You have the crossbar halfway up a satellite's folding arm. Datum: centre of its front face; u across, v up, n outward.

Four links turn in front on 4 mm journals at (±34, -4.25) and (±32.5, 4.25), from 49° open to 8° folded off the u direction. Each is a channel, 5.5 wide inside and open toward the bar, and must be stopped at both ends. Spring hooks enter at (-29.5, -2.6) and (28, 2.6); spring legs press on 2 mm pins at (17.1, -1.6) and (-15.6, 1.6).

For launch the bar rests in post grooves, floors 2.1 wide at v = ±9, along n = 27.4 - |u|. The next arm begins at |u| = 47.4 + n. Tie lines pull it in with 70 N, at u = ±28, v = 0.

A line-melting heater on a 12 mm wide insulating pad has leads at (2, ±3.8); its lines pass at u = -2 and 4.2. Eight a year.

The bar must stay light and still hold four journals square. I mill it from 7075-T6 as a shallow channel, 77 wide: a 2 mm web with a rib 2 thick and 4.5 deep along each long edge. At the ends the web thickens to 3, which gives the journals a longer bearing.

One 2 mm pin per link stops it both ways, by meeting one wall of the link's channel when open and the other when folded. For 41° of travel it stands (5.5 - 2) / 2 / sin 20.5° = 5.0 from the pivot.

The ribs lie at v = ±9, level with the grooves, so each simply runs on backward at its ends as a tooth. Its 45° slope lies on the groove's floor, and its point stops 0.2 short of the next arm's side. The tie lines pull close inside the teeth, so they hardly bend the bar. But each bends round the rim of its hole under a tension of 40 N, 35 N of it inward, and a sharp rim, shaken at launch, can cut the line and free the arm. So both rims of all four line holes, at u = ±28, -2 and 4.2, are rounded to a radius of 0.5. At the middle two the heater's pad covers the bar's front rims, and the lines bend on the pad's own: I ask the pad's designer to round the front rims of its line holes to 0.3, which keeps clear of the heater.

A seat 0.5 deep across the front locates the heater's pad. The lead holes are 1.6, to keep bare leads off the metal.

The model, in CadQuery:

```python
"""Middle bar."""

from math import radians, sin, sqrt
import cadquery as cq

DOWEL_D = 2
HEATER_PITCH = 7.62
POST_AT = 36
POST_DEEP = 8
SEAT_DEEP = 2
ROOT_Y = 43
BAR_FACE, BAR_WEB, BAR_DEEP, RIB, RIB_CLEAR = 4.4, 2, 4.5, 2, 3.75
PIVOT_PAD = 3
PIVOT_PAD_U = 25.5
LACING_D = 1.6
LINE_EDGE = 0.5  # radius of the line holes' rims, which would cut the lines if they were sharp
MID_BAR_W, MID_ROWS = 77, 8.5
TOOTH_U, TOOTH_LAND, TOOTH_GAP = 33.5, 0.3, 0.3  # a tooth at each corner of the middle and the tip bar; the gap is to the next arm's side of the diagonal
LOWER_U, UPPER_U = 34, 32.5
OPEN = 49
FOLDED = 8
CHANNEL_W = 5.5
JOURNAL_D = 4
STOP_R = (CHANNEL_W - DOWEL_D) / 2 / sin(radians(OPEN - FOLDED) / 2)
HEATER_PAD, HEATER_PAD_SEAT, ARM_HEATER_U = (12, 0.6), 0.5, 2
ARM_LINE_U = (-2, 4.2)
ARM_TIE_U = 28
TOOTH_FOOT = 2 * POST_AT + (POST_DEEP / 2 - SEAT_DEEP) * sqrt(2) - ROOT_Y - BAR_FACE  # where the plane of the seats' floors meets a bar's face
INNER_LINKS = {"C": (LOWER_U, -MID_ROWS / 2, 180 + OPEN), "E": (-UPPER_U, MID_ROWS / 2, OPEN)}
OUTER_LINKS = {"D": (-LOWER_U, -MID_ROWS / 2, -OPEN), "F": (UPPER_U, MID_ROWS / 2, 180 - OPEN)}
LINKS = INNER_LINKS | OUTER_LINKS
ARM_WIRE_D = 0.6
ARM_COIL_R = 3.4
ARM_WRAP = 1255
ARM_LEG_SLANT = 18.5
ARM_LEGS = (3.5, 2.45)
HOOK_HOLE = 1.6
ARM_COIL_START = ARM_LEG_SLANT - 90 - ARM_WRAP
ANCHOR_SLANT = 7
ANCHOR_AT = 16.5
LEAD_IN = 0.3


def from_pivot(link, turn, x, y):
    """A point on the bar's face, given from a link's pivot with x turned from the link's heading."""
    u, v, heading = LINKS[link]
    place = cq.Location((u, v, 0), (0, 0, 1), heading + turn)
    return (place * cq.Location((x, y, 0))).toTuple()[0]


def stop_pin_place(link):
    """Half way between the link's open and folded headings; inner links fold clockwise, outer ones the other way."""
    return from_pivot(link, (OPEN - FOLDED) / 2 * (-1 if link in INNER_LINKS else 1), STOP_R, 0)


def hook_place(link):
    """The spring's hook hangs over the rim of this hole."""
    return from_pivot(link, ARM_COIL_START, ARM_COIL_R, 0.15 - ARM_LEGS[0])


def anchor_place(link):
    """Clear of the folded link."""
    return from_pivot(link, ANCHOR_SLANT - OPEN, ANCHOR_AT, -ARM_COIL_R - (ARM_WIRE_D + DOWEL_D) / 2)


def strip(width, v0, v1, deep, u=0):
    """A length of a bar's section, back from its face at z = 0."""
    return cq.Workplane("XY").box(width, v1 - v0, deep, centered=(True, False, False)).translate((u, v0, -deep))


def tooth_outline(width):
    """In (u, n): the inner slope lies on a seat's floor, and the outer one keeps clear of the next arm's tooth."""
    point = (ROOT_Y + BAR_FACE - TOOTH_GAP + TOOTH_FOOT) / 2
    land = point + TOOTH_LAND / 2
    n = TOOTH_FOOT - land + TOOTH_LAND
    return [(TOOTH_U, 0), (TOOTH_U, TOOTH_FOOT - TOOTH_U), (land - TOOTH_LAND, n), (land, n),
            (width / 2, n + width / 2 - land), (width / 2, 0)]


rib = MID_ROWS / 2 + RIB_CLEAR
bar = cq.Workplane("XY").union(strip(MID_BAR_W, -rib, rib, BAR_WEB))

# Ribs, with a tooth at each end
for v in (rib, -rib - RIB):
    tooth = cq.Workplane("XZ", origin=(0, v, 0)).polyline(tooth_outline(MID_BAR_W)).close().extrude(-RIB)
    bar = bar.union(strip(MID_BAR_W, v, v + RIB, BAR_DEEP)).union(tooth).union(tooth.mirror("YZ"))

bar = bar.cut(strip(HEATER_PAD[0] + 0.2, -rib - RIB, rib + RIB, HEATER_PAD_SEAT))

# A pad at each end of the bar, and the holes for the links' journals, stop pins and springs
pad_u = (MID_BAR_W / 2 + PIVOT_PAD_U) / 2
for u in (-pad_u, pad_u):
    bar = bar.union(strip(MID_BAR_W / 2 - PIVOT_PAD_U, -rib, rib, PIVOT_PAD, u))
bar = bar.pushPoints([(u, v) for u, v, _ in LINKS.values()]).hole(JOURNAL_D)
bar = (
    bar.edges("%CIRCLE")
    .filter(lambda e: abs(e.Center().z + PIVOT_PAD) < 0.01)
    .chamfer(LEAD_IN)
)
bar = bar.pushPoints([stop_pin_place(link) for link in LINKS]).hole(DOWEL_D)
bar = bar.pushPoints([anchor_place(link) for link in INNER_LINKS]).hole(DOWEL_D)
bar = bar.pushPoints([hook_place(link) for link in OUTER_LINKS]).hole(HOOK_HOLE)

# Holes for the heater's leads and for the lines
bar = bar.pushPoints([(ARM_HEATER_U, -HEATER_PITCH / 2), (ARM_HEATER_U, HEATER_PITCH / 2)]).hole(LACING_D)
bar = bar.pushPoints([(u, 0) for u in (*ARM_LINE_U, -ARM_TIE_U, ARM_TIE_U)]).hole(LACING_D)

# Only the lines' holes lie on v = 0
bar = bar.edges("%CIRCLE").filter(lambda e: abs(e.Center().y) < 0.01).fillet(LINE_EDGE)

result = bar
```
